Design a double gear for a servo train. It turns at about 525 rpm on a fixed 1.2 mm pin, and the difficulty is what stands underneath it. Datum: pin axis, z = 0 at the wheel's inner face; mm.

- A fixed hood round the pin, 7.0 across and 0.15 off the axis, rises to z 1.45; a 4.4 boss goes on to z 2.75. The gear may rest on that boss.
- Driver: acetal, 10 teeth, module 0.34, shift +0.5, tip 4.34, 9.6 away, z -0.5 to 1.45. Ratio 4.6.
- Driven: PBT, 36 teeth, module 0.42, shift -0.34, tip 15.5, on the driver's axis, z 6.45 to 8.95. Ratio 3.6.
- On that axis a pinion 7.1 across fills z 1.5 to 6.45.
- A fixed boss waits at z 9.05. The housing leaves 16.6 across.

Jammed, it passes on 0.074 N m. 50,000 a year.

The hood stands where a normal hub would be, so the gear becomes a bell. Its wheel has 46 teeth, 1.1 mm wide, and the hollow through it is 7.8 mm across and 2.85 mm deep. That clears the off-centre hood by about 0.2 mm. Outside, the bell is 10 mm across, which leaves about 1 mm to the neighbouring pinion.

A bore only in the pinion would be short and let the wide wheel wobble. A stem between bell and pinion makes it 6.1 mm long; with 0.05 mm of clearance the gear tilts at most half a degree. The stem also backs the ends of the 10 pinion teeth.

Those teeth carry 0.074 / 0.0021 = 35 N, so I mould the gear in glass-filled nylon, which also differs from both mates. The three gate wells lie under the bell's wall, where melt can flow straight up.

CAD program (CadQuery, mm):

```python
"""Second gear."""

import math
import cadquery as cq

ROOT_BLEND = 0.3
STAGE_2 = (0.34, 10, 46, 0.5, -0.26, 4.34, 16.2, 15.1, 0.15)
STAGE_3 = (0.42, 10, 36, 0.2, -0.34, 5.2, 15.5, 14.36, 0.1)
PRESSURE_ANGLE, THINNING = 20, 0.03  # a pinion's teeth are so many modules thin; its wheel gives the rest of the backlash
END_PLAY = 0.1
FACE_GAP = 0.4  # between wheels that overlap; 0.2 is left when both use up their end play
GEAR_1_AT, GEAR_1_FACE = -0.55, 0.8
GEAR_2_AT, GEAR_2_FACE = GEAR_1_AT + GEAR_1_FACE + FACE_GAP + END_PLAY, 1.1
GEAR_3_FACE = 2.5
GEAR_TOP = 9.7
GEAR_2_L = GEAR_TOP - GEAR_2_AT
HOOD_TOP = 3.5
BELL_D, BELL_BORE, BELL_DEPTH, BELL_ROOF, STEM_D = 10.0, 7.8, HOOD_TOP + END_PLAY - GEAR_2_AT, 1.3, 5.3
SHORT_PIN = (1.2, 10, 1.5)
BORE_LEAD = 0.3
BORE_PLAY = 0.05
BELL_GATE_R = 4.9
GATES, GATE_WELL_D, GATE_WELL_DEPTH = 3, 1.4, 0.35


def polar(radius, degrees):
    return radius * math.cos(math.radians(degrees)), radius * math.sin(math.radians(degrees))


def level(z):
    return cq.Workplane("XY", origin=(0, 0, z))


def disc(diameter, z):
    return level(z).circle(diameter / 2)


def root_of(body, diameter, z):
    """The circle where a round boss or pocket meets the face at z."""
    circles = body.edges("%CIRCLE").filter(lambda edge: abs(edge.Center().z - z) < 0.01)
    return circles.filter(lambda edge: edge.IsClosed() and abs(2 * edge.radius() - diameter) < 0.3).vals()


def involute_teeth(module, teeth, shift, thinning, tip, foot, first, z):
    """A spur gear's outline, with a tooth at the angle first: involute from the diameter foot to the tip, and fully rounded roots."""
    alpha = math.radians(PRESSURE_ANGLE)
    base = module * teeth / 2 * math.cos(alpha)
    on_base = (math.pi / 2 + 2 * shift * math.tan(alpha) - thinning) / teeth + math.tan(alpha) - alpha
    start, end = (math.sqrt(max(d / 2 / base, 1) ** 2 - 1) for d in (foot, tip))
    rolls = [start + (end - start) * share for share in (0, 0.4, 0.6, 0.8, 1)]
    flank = [(base * math.hypot(1, roll), math.degrees(on_base - roll + math.atan(roll))) for roll in rolls]
    pitch, slope = 360 / teeth, math.atan(start)
    gap = math.radians(pitch / 2 - flank[0][1])
    root = flank[0][0] * (math.cos(slope) - math.sin(gap)) / math.cos(slope + gap)
    outline = level(z)
    for k in range(teeth):
        at = first + k * pitch
        rise = [polar(r, at - a) for r, a in flank]
        fall = [polar(r, at + a) for r, a in reversed(flank)]
        outline = (
            outline.spline(rise)
            .lineTo(*fall[0])
            .spline(fall)
            .threePointArc(polar(root, at + pitch / 2), polar(flank[0][0], at + pitch - flank[0][1]))
        )
    return outline.close()


def pinion_teeth(stage, z):
    module, teeth, _, shift, _, tip, _, _, _ = stage
    return involute_teeth(module, teeth, shift, THINNING, tip, 0, 90, z)


def wheel_teeth(stage, z):
    module, _, teeth, _, shift, _, tip, foot, backlash = stage
    return involute_teeth(module, teeth, shift, backlash - THINNING, tip, foot, 180 / teeth - 90, z)


def gear_bore(pin, z0, z1):
    """The running bore, with a lead-in at z0, where the pin enters."""
    r = (pin[0] + BORE_PLAY) / 2
    points = [(0, z0), (r + BORE_LEAD / 2, z0), (r, z0 + BORE_LEAD), (r, z1), (0, z1)]
    return cq.Workplane("XZ").polyline(points).close()


def gate_wells(radius, z):
    return level(z).polarArray(radius, 0, 360, GATES).circle(GATE_WELL_D / 2)


bell, stem = BELL_DEPTH + BELL_ROOF, GEAR_2_L - GEAR_3_FACE - FACE_GAP
gear = wheel_teeth(STAGE_2, 0).extrude(GEAR_2_FACE)
# The bell covers the hood over the motor pinion
gear = gear.union(disc(BELL_D, GEAR_2_FACE).extrude(bell - GEAR_2_FACE, taper=1))
gear = gear.faces(">Z").edges().fillet(0.8)
gear = gear.cut(disc(BELL_BORE, 0).extrude(BELL_DEPTH, taper=1))
# The stem lengthens the bore and backs the pinion's teeth
gear = gear.union(disc(STEM_D + 0.1, bell).extrude(stem - bell, taper=1))
roots = root_of(gear, BELL_D, GEAR_2_FACE) + root_of(gear, BELL_BORE, BELL_DEPTH) + root_of(gear, STEM_D, bell)
gear = gear.newObject(roots).fillet(ROOT_BLEND)
gear = gear.union(pinion_teeth(STAGE_3, stem).extrude(GEAR_2_L - stem))
gear = gear.cut(gear_bore(SHORT_PIN, BELL_DEPTH, GEAR_2_L).revolve(360, (0, 0, 0), (0, 1, 0)))
gear = gear.cut(gate_wells(BELL_GATE_R, 0).extrude(GATE_WELL_DEPTH, taper=30))

result = gear
```
